- Keeps grit and splashes off the seal of an idler's bearing, on the side toward the engine.
- Datum: bearing axis, z = 0 at the bearing's outer face.
- Bearing: inner ring 17 mm bore and 24.4 mm outside, standing still; the stub inside it ends at z -0.2.
- Pulley cup, turning: lip with a 35 mm hole, top at z +2, outside radius 21.7.
- Bolt: M10 with a 20.8 mm flange, tightened to 35 N·m. It holds the inner ring, and its clamping force passes through this part.
- Engine surface at z +16; the bolt's head is 9.5 mm high.
- Pulley speed about 10,000 rpm; salt water, -40 to 100 °C.
- Yearly quantity: 100,000.

Since the bolt's force goes through it, the shield doubles as the washer. It is 2 mm DC01 steel with a flat floor that lies on the inner ring and a 10.5 mm hole for the bolt.

From the floor it rises through the cup's lip as a dish, 8 mm high in all, then spreads over the turning cup and slopes down at the rim. At 47.6 mm diameter it reaches 2.1 mm past the cup. The rim's lower edge stays 1.2 mm above the cup's top, so nothing touches, but grit has to turn inward under the rim to get in.

The bolt's flange sits down in the dish, which keeps the head's top at z 11.5, clear of the engine. The walls slope and the thickness is even, so the shield is blanked, formed in two draws and pierced. It is then tumbled and zinc plated.

The part in CadQuery (millimetres):

```python
"""Dust shield."""

import cadquery as cq
import math

DRAFT = 1.5
TRIM_EDGE = 0.6
SHIELD_D, SHIELD_T, SHIELD_H, SHIELD_BEND = 47.6, 2, 8, 2
SHIELD_FLOOR_R, SHIELD_TOP_R, SHIELD_WALL, SHIELD_SLOPE, SHIELD_HOLE = 13, 21.5, 70, 42, 10.5


def lean(height, angle=DRAFT):
    return height * math.tan(math.radians(angle))


def section(*corners):
    """An outline through (r, z) or (r, z, corner radius)."""
    points = [c[:2] for c in corners]
    outline = cq.Sketch().polygon(points + points[:1])
    for r, z, radius in (c for c in corners if len(c) == 3):
        outline = outline.reset().vertices(cq.selectors.NearestToPointSelector((r, z, 0))).fillet(radius)
    return outline.reset()


def shield_faces(rim=SHIELD_D / 2, hole=SHIELD_HOLE):
    """The under and the upper face of the shield, from its middle outward."""
    t, h, r = SHIELD_T, SHIELD_H, SHIELD_BEND
    mouth, drop = SHIELD_FLOOR_R + lean(h - t, 90 - SHIELD_WALL), lean(rim - SHIELD_TOP_R, SHIELD_SLOPE)
    dish, edge = lean(t, SHIELD_WALL / 2), lean(t, SHIELD_SLOPE / 2)
    return ([(hole / 2, 0), (SHIELD_FLOOR_R + dish, 0, r + t), (mouth + dish, h - t, r), (SHIELD_TOP_R - edge, h - t, r),
             (rim, h - t - drop - lean(edge, SHIELD_SLOPE))],
            [(hole / 2, t), (SHIELD_FLOOR_R, t, r), (mouth, h, r + t), (SHIELD_TOP_R, h, r + t), (rim, h - drop)])


under, upper = shield_faces()
shield = (
    cq.Workplane("XZ")
    .placeSketch(section(*under, *upper[::-1]))
    .revolve(360, (0, 0, 0), (0, 1, 0))
)

# the upper edge of the rim
result = (
    shield.edges(cq.selectors.RadiusNthSelector(-1))
    .edges(">Z")
    .fillet(TRIM_EDGE)
)
```
